Between the two rear uprights of a mower's protective cage, this part holds them apart and carries a guard for the engine. The uprights are round tubes 25.4 mm across with their axes 374 mm each side of the middle, and the guard stands on this part with feet 250 mm and plates 150 mm each side of it. People lift cage and hood by its middle with about 110 N, branches knock it when the mower reverses, it lives outdoors, and 400 a year are needed.

A straight tube, 25.4 mm across with a 2.3 mm wall, is sawn to 736 mm and notched at both ends. The notches fit round the uprights, so the welds run along a close joint with no gussets. The tube is as thick as the uprights, gives a good grip for the hand and leaves a round seat for the guard's feet.

Lifting is a light load: 110 N × 723 mm / 4 = 20 N m on a section of 885 mm³, or 23 MPa. Branches decide the steel. In S355 the bar yields at about 1.7 kN in its middle; S235 would give way at 1.15 kN. Backing hard into a post will still bend it, which I accept for the sake of a light cage.

The model, in CadQuery:

```python
"""Rear bar."""

import cadquery as cq

CAGE_D = 25.4
CAGE_WALL = 2.3
CAGE_Y = 374
NOTCH_SHORT = 6
d = CAGE_D
wall = CAGE_WALL
span = 2 * CAGE_Y
short = NOTCH_SHORT

notches = (
    cq.Workplane("XY")
    .pushPoints([(-span / 2, 0), (span / 2, 0)])
    .circle(CAGE_D / 2)
    .extrude(d, both=True)
)

tube = (
    cq.Workplane("YZ")
    .circle(d / 2)
    .circle(d / 2 - wall)
    .extrude(span / 2 - short, both=True)
    .cut(notches)
)

result = tube
```
